Six small retainers keep the pane of a wall mirror in its wooden frame, and 30,000 a year are needed. Each sits on a flat seat 3.2 mm below the frame's rear face, level with the painted back of the glass, in a half-round pocket of 10.75 mm radius centred on the rebate wall; from that wall, the glass begins 0 to 2 mm to one side, and a 3 mm countersunk wood screw, with a 6 mm head that has a 0.3 mm rim, stands 4.5 mm to the other. It must lap the glass by at least 5 mm, never turn off it or scratch its paint, and stay below the rear face, which lies on the room's wall; foam presses the glass against it with about 10 N for good, and a cleaning hand may add up to 100 N.

A round shape, 20 mm across, fills the pocket with 0.75 mm of play and reaches 8 to 10 mm over the glass. With the hole 4.5 mm off centre, the disc can turn only by swinging, and the pocket stops it after about 10 degrees.

Nylon (PA6) is tough under a countersunk head and gentle on paint. At this volume injection moulding pays. The mould parts at the flat face that lies on the glass; the rim has 1 degree of draft, and the hole and its countersink lie along the pull.

At 3 mm thick the disc stays 0.2 mm below the rear face. The 6.6 mm countersink takes in the head with its rim. The steady 10 N gives under 10 MPa at the hole. The full 100 N on the tip would give about 80 MPa, too much, but on a flat wall the disc meets the wall after 0.2 mm. A hollow wall remains to be tested.

The part in OpenSCAD (millimetres):

```openscad
// Retaining disc. The face at z = 0 is screwed flat on the pocket floor, and the pane bears on its free half.

$fn = 96;

DISC_D = 20;
DISC_R = 1;
DISC_T = 3;
DISC_DRAFT = 1;
DISC_HOLE_D = 3.4;
DISC_OFFSET = 4.5;  // the screw stands off centre, toward the wood
DISC_SCREW_D = 3;
HEAD_RIM = 0.1;  // height of a head's rim, in shank diameters; the countersinks take it in

eps = 0.01;

// Drafted disc with a rounded top edge
module disc_body() {
    steps = $fn / 4;
    z = DISC_T - DISC_R;
    x = DISC_D / 2 - z * tan(DISC_DRAFT) - DISC_R / cos(DISC_DRAFT);

    rotate_extrude()
        polygon(concat(
            [[0, 0], [DISC_D / 2, 0]],
            [for (i = [0 : steps])
                let (a = DISC_DRAFT + (90 - DISC_DRAFT) * i / steps)
                [x + DISC_R * cos(a), z + DISC_R * sin(a)]],
            [[0, DISC_T]]
        ));
}

// Through hole with a 90 degree countersink, open at the top face
module screw_hole() {
    head_r = (1 + HEAD_RIM) * DISC_SCREW_D;

    translate([0, 0, -eps])
        cylinder(h = DISC_T + 2 * eps, d = DISC_HOLE_D);
    translate([0, 0, DISC_T - head_r])
        cylinder(h = head_r + eps, r1 = 0, r2 = head_r + eps);
}

module disc() {
    difference() {
        disc_body();
        translate([0, -DISC_OFFSET, 0])
            screw_hole();
    }
}

disc();
```
